The bottom of a control cabinet on a greenhouse machine has to keep spray out (IP54) and let four cables in; 150 a year. Take the middle of the cabinet's back, at its lower edge, as datum. The welded steel shell is 400 mm wide outside with 1.2 mm walls, and its sides end 178 mm in front of the back. There they step in 20 mm and run forward as a rim to 194 mm, where the door's foam gasket presses. The floor must continue that rim along the bottom, 20 mm up. Cables enter 90 mm in front of the back, at 18 and 54 mm to each side, through M16 glands with nuts 24 mm across flats. A hinge bracket is welded under the left front corner.

The floor has to close the shell and complete the gasket's rim, so it is one sheet with two folds. It runs forward to 178 mm, turns up 20 mm, then turns forward again to 194 mm. The step keeps the gasket line above the floor, so water running off the door drips away in front of it.

The flat part goes between the shell's walls, which are 397.6 mm apart. At that width, and touching the back, it would have no play and wouldn't drop in. So it is 397 mm wide and stops 0.3 mm short of the back, which leaves 0.3 mm on each of the three sides for folding errors. The lip is cut shorter at both ends, where it meets the side rims, so the corners there can be welded shut. Beside the upturn, a flat part cut straight across behind the fold would stop 1.8 mm behind the shell's step, too wide a gap to weld reliably in 1.2 mm sheet. There its two front edges come 1.5 mm further forward, to 0.3 mm from the step, with a 0.5 mm slit between them and the fold.

I use 1.2 mm DC01, the shell's thickness, because the two are welded together and then powder-coated as one. It is laser-cut, with 1.2 mm inside radii.

Four 16.5 mm holes at 36 mm pitch take the glands; about 8 mm stays free between the corners of their nuts. Entering from below, the cables can hang in drip loops.

The part in build123d (millimetres):

```python
"""Cabinet floor."""

from build123d import *

Z = Vector(0, 0, 1)
BOTH = (-1, 1)
CAB_W = 400
CAB_T = 1.2
BODY_D = 178
GUTTER = 20
RIM_D = 194
PLAY = 0.3  # to the shell's sides, back and step
SLIT = 0.5  # frees the fold from the front edges beside it
GLAND_HOLE = 16.5
GLAND_XS = (-54, -18, 18, 54)
GLAND_Y = -90


def block(x, y, z, mode=Mode.ADD):
    with Locations((sum(x) / 2, sum(y) / 2, sum(z) / 2)):
        Box(*(abs(b - a) for a, b in (x, y, z)), mode=mode)


def rod(d, start, way, length, mode=Mode.ADD):
    with Locations(Plane(start, z_dir=way)):
        Cylinder(d / 2, length, align=(Align.CENTER, Align.CENTER, Align.MIN), mode=mode)


def bore(d, start, way, length):
    rod(d, start, way, length, Mode.SUBTRACT)


def through(d, way, *points, length=120):
    for point in points:
        bore(d, Vector(point) - way * (length / 2), way, length)


def pad(w, h, radius, plane=Plane.XY, wall=0):
    """A rectangle with round corners; with a wall, the section of a tube."""
    with BuildSketch(plane) as sketch:
        RectangleRounded(w, h, radius)
        if wall:
            RectangleRounded(w - 2 * wall, h - 2 * wall, max(radius - wall, 1), mode=Mode.SUBTRACT)
    return sketch.sketch


def folded(points, t, plane):
    """The section of a sheet with square bends; the metal lies left of the points."""
    radius = t if t < 3 else t + 1
    face = [Vector(p) for p in points]
    left = [Z.cross(b - a).normalized() * t for a, b in zip(face, face[1:])]
    back = [face[0] + left[0], *(p + a + b for p, a, b in zip(face[1:], left, left[1:])), face[-1] + left[-1]]
    with BuildSketch(plane) as sketch:
        Polygon(*face, *back[::-1], align=None)
        for p, q, a, b in zip(face[1:], back[1:], left, left[1:]):
            outer, inner = (p, q) if a.cross(b).Z > 0 else (q, p)
            fillet(sketch.vertices().sort_by_distance(inner)[0], radius)
            fillet(sketch.vertices().sort_by_distance(outer)[0], radius + t)
    return sketch.sketch


RIM_X = CAB_W / 2 - GUTTER


def cabinet_end(*holes):
    edge, notch = CAB_T + PLAY, RIM_X + CAB_T + SLIT
    with BuildPart() as end:
        extrude(pad(CAB_W - 2 * edge, BODY_D - 2 * edge, CAB_T, Plane((0, -BODY_D / 2, 0))), CAB_T)
        block((-notch, notch), (-BODY_D, 2.5 * CAB_T - BODY_D), (0, CAB_T), Mode.SUBTRACT)  # room for the fold
        section = [(-RIM_D, GUTTER), (-BODY_D, GUTTER), (-BODY_D, 0), (-edge, 0)]
        extrude(folded(section, CAB_T, Plane.YZ), RIM_X + CAB_T, both=True)
        for s in BOTH:
            block((s * (RIM_X - CAB_T - 0.2), s * CAB_W), (-RIM_D, 0), (GUTTER - CAB_T - 0.2, 2 * GUTTER), Mode.SUBTRACT)
        through(GLAND_HOLE, Z, *holes)
    return end.part


result = cabinet_end(*[(x, GLAND_Y) for x in GLAND_XS])
```
